Close the front of a benchtop centrifuge before its mains electrics, and let in up to 180 m³/h of cooling air. From the bench under the middle of the front, the panel stands on a floor at z 19, where M4 screws come up at x -230, -20 and 230, 18 mm back, between side walls 622 mm apart with 4 mm radii at their feet; it rises to z 207 and leans back at 45 degrees, and 123 to 151 mm up this slope it presses a 1 mm seal to 0.8 mm against the deck, with M4 screws 131 mm up at x -280, -72 and 280. A console centred on x 137 has four 6 mm bosses, 116 mm to either side and 16 and 78 mm up the slope, and a circuit board 196 mm wide that lies 8.5 mm under the slope and whose 46 mm wide tongue runs out through the front just below the crease; 800 a year.

Everything here is one sheet with two bends, so it is laser-cut and folded from 2 mm DC01, with 2 mm inner radii and no press tools. It is 621 mm wide, 0.5 mm short of each wall.

The foot turns inwards by 28 mm and takes clinch nuts, because its screws come from below. Its ends are cut back by 4 mm to clear the radii of the side walls.

The panel is metal that can be touched, in front of mains electrics, so it must be earthed, and its coated foot is no sure contact. An M4 weld stud on top of the foot, at x 22 and 17 mm back, therefore takes an earth wire. It is welded on before coating, with its thread and flange masked. Like the clinch nuts it is a bought part, so the program only notes its place.

Air enters through 32 slots, 4 mm wide, which a finger cannot enter. They add up to 81 cm², but 12 of them lie behind the console, whose 92 holes of 3 mm leave about 55 cm² in all. Even the whole 180 m³/h would pass at about 9 m/s.

The board's opening is 204 mm wide, 4 mm more than the board on each side. It runs over the crease and 24 mm down the front, since the board's tongue crosses the panel there. The console's bosses get 7 mm holes, to allow for scatter in a moulding of that size.

The slope runs on past the seal, so the joint is covered from above. Exposed cut edges, slots included, are broken by 0.3 mm before powder coating.

CAD program (build123d, mm):

```python
"""Front panel."""

from math import sqrt
from build123d import *

RIGHT = (1, 0, 0)
CUT = Mode.SUBTRACT
WIDTH = 630
DEPTH = 575
FOOT_H, PLATE, SHEET, SEAM = 15, 4, 2, 0.5
BASE_Z, WALL_X = FOOT_H + PLATE, WIDTH / 2 - PLATE
EDGE_BREAK = 0.3  # brushed onto the exposed cut edges; edge = 0 below leaves them as the laser cuts them
PANEL_W = 2 * (WALL_X - SEAM)
CREASE_Z = 207
SLOPE_RUN = 111
SLOPE = Plane((0, 0, CREASE_Z), x_dir=RIGHT, z_dir=(0, -1, 1))
VENT_L, VENT_W, VENT_PITCH, VENT_ROW, VENT_Z, VENT_END = 69, 4, 78, 11.5, 84, 304
FRONT_SCREWS = [(x, 131) for x in (-280, -72, 280)]
FLANGE, FLANGE_HOLE = 28, 18
FLOOR_SCREWS = [(x, y) for y in (FLANGE_HOLE, DEPTH - FLANGE_HOLE) for x in (-230, -20, 230)]
CLINCH_HOLE = {4: 5.4, 5: 6.4}
CONSOLE_X = 137
CONSOLE = SLOPE.location * Pos(CONSOLE_X, 0)
CONSOLE_BOSSES = [(x, y) for x in (-116, 116) for y in (16, 78)]
MID = SHEET / 2
FRONT_FOLD = (Plane.YZ, [(FLANGE, BASE_Z + MID), (MID, BASE_Z + MID)] + [(y, CREASE_Z + y - MID * sqrt(2)) for y in (MID, SLOPE_RUN + 2)], SHEET)


def block(x, y, z):
    """A box between three pairs of limits."""
    return Solid.make_box(x[1] - x[0], y[1] - y[0], z[1] - z[0], Plane((x[0], y[0], z[0])))


def rods(d, z0, z1, points=((0, 0),), plane=Plane.XY, d1=None):
    """Cylinders, or cones from d to d1, that stand square to a plane at points of it."""
    seats = [Plane(plane.from_local_coords((x, y, z0)), plane.x_dir, plane.z_dir) for x, y, *_ in points]
    return [Solid.make_cone(d / 2, d1 / 2, z1 - z0, s) if d1 else Solid.make_cylinder(d / 2, z1 - z0, s) for s in seats]


def folded(plane, line, t, width):
    """A strip of sheet, folded along its middle line."""
    with BuildLine() as middle:
        FilletPolyline(*line, radius=1.5 * t)
    halves = [Face(middle.wire().offset_2d(t / 2, side=side)) for side in (Side.LEFT, Side.RIGHT)]
    with BuildPart() as strip:
        with BuildSketch(plane):
            add([half if half.normal_at().Z > 0 else -half for half in halves])
        extrude(amount=width / 2, both=True)
    return strip.part


def corner_reliefs():
    """Where the ends of the foot clear the radii at the feet of the side walls."""
    return [block(x, (0, DEPTH), (0, BASE_Z + 2 * SHEET)) for x in ((-WALL_X, PLATE + SEAM - WALL_X), (WALL_X - PLATE - SEAM, WALL_X))]


def cut_edges(sheet, t, above=0):
    """Where the cut faces of a sheet t thick meet its two sides, above a height."""
    across = sheet.edges().filter_by(lambda e: abs(e.length - t) < 0.001)
    return [e for face in sheet.faces() if any(e in across for e in face.edges()) for e in face.edges() if e not in across and e.center().Z > above]


edge = EDGE_BREAK

with BuildPart() as panel:
    add(folded(*FRONT_FOLD, PANEL_W))
    add(corner_reliefs(), mode=CUT)
    with BuildSketch(Plane.XZ):
        for x, columns, length in ((VENT_L / 2 + 1.5 * VENT_PITCH - VENT_END, 4, VENT_L), (CONSOLE_X, 3, VENT_L), (VENT_END - 15, 1, 30)):
            with Locations((x, VENT_Z)), GridLocations(VENT_PITCH, VENT_ROW, columns, 4):
                SlotOverall(length, VENT_W)
    extrude(amount=-SHEET, mode=CUT)
    add(CONSOLE * block((-102, 102), (0, 84), (-5, 1)), mode=CUT)  # opening for the control board
    add(block((CONSOLE_X - 102, CONSOLE_X + 102), (0, 5), (CREASE_Z - 24, CREASE_Z)), mode=CUT)
    if edge:
        chamfer(cut_edges(panel, SHEET, BASE_Z + 3 * SHEET), edge)  # the foot flange lies inside
    add(rods(4.5, -SHEET, 0, FRONT_SCREWS, SLOPE), mode=CUT)
    add(rods(7, -SHEET, 0, CONSOLE_BOSSES, Plane(CONSOLE)), mode=CUT)  # ISO 273 coarse, for the moulding's scatter
    add(rods(CLINCH_HOLE[4], BASE_Z, BASE_Z + SHEET, FLOOR_SCREWS[:3]), mode=CUT)
    # Before coating, an M4 weld stud for the earth wire goes on top of the foot at x 22, y 17; thread and flange stay bare

result = panel.part
```
